- Holds a mastering gauge cartridge on a robot joint, so that a technician can find the joint's zero.
- Sits on a machined pad. Datum: the pad's face and the axis of its 5 mm pin hole. Two M6 threads, 9 mm deep, lie 28 mm either side of that axis.
- The pad reaches 42 mm from the axis along the line of the screws, and 14 mm across it on the tightest joint.
- The cartridge has an M10 thread 12 mm long under its shoulder. Its pin reaches 58 mm below the shoulder, and the tip must rest 40 mm below the pad's face.
- No working load beyond tightening by hand. Coolant splash and knocks.
- Three joints of each robot use it: 1,800 a year.

The pin fixes the height. It reaches 58 mm and must stop 40 mm below the pad, so the cartridge's shoulder sits 18 mm up. That height also gives its 12 mm thread full engagement in light alloy.

Only the middle 42 mm needs to be so high. The ends are milled down to ears 9 mm thick, so that an M6 × 16 screw leaves 7 mm in the 9 mm thread. The step stands 21 mm from the axis, and a 10 mm screw head at 28 mm clears it by 2 mm.

The outline, 76 × 26 mm with 6.5 mm corners, stays inside the smallest pad. I mill it from 6061-T6 bar: the load is nothing, the alloy cuts fast, and it stands coolant splash without paint in the thread. All holes are drilled and tapped from the top, in the same set-up as the ears.

The part in FreeCAD (millimetres):

```python
"""Gauge holder."""

import FreeCAD as App
import Part
from FreeCAD import Vector

CLEAR = {3: 3.4, 4: 4.5, 5: 5.5, 6: 6.6, 8: 9, 10: 11, 12: 13.5, 20: 22}
GAUGE = (76, 26, 56, 6)

length, width, pitch, screw = GAUGE
ear, high = screw + 3, 2 * screw + 6
middle = pitch / 2 - screw - 1

piece = Part.makeBox(width, length, high, Vector(-width / 2, -length / 2, 0))
corners = [e for e in piece.Edges if e.BoundBox.ZLength > high / 2]
piece = piece.makeFillet(width / 4, corners)

for side in (1, -1):
    y = min(side * middle, side * 60)
    piece = piece.cut(Part.makeBox(60, 60 - middle, high, Vector(-30, y, ear)))

# Screw holes
for y in (-pitch / 2, pitch / 2):
    piece = piece.cut(Part.makeCylinder(CLEAR[screw] / 2, ear + 2, Vector(0, y, -1)))

# Cartridge
piece = piece.cut(Part.makeCylinder(10 / 2, high + 2, Vector(0, 0, -1)))

result = piece
Part.show(result)
```
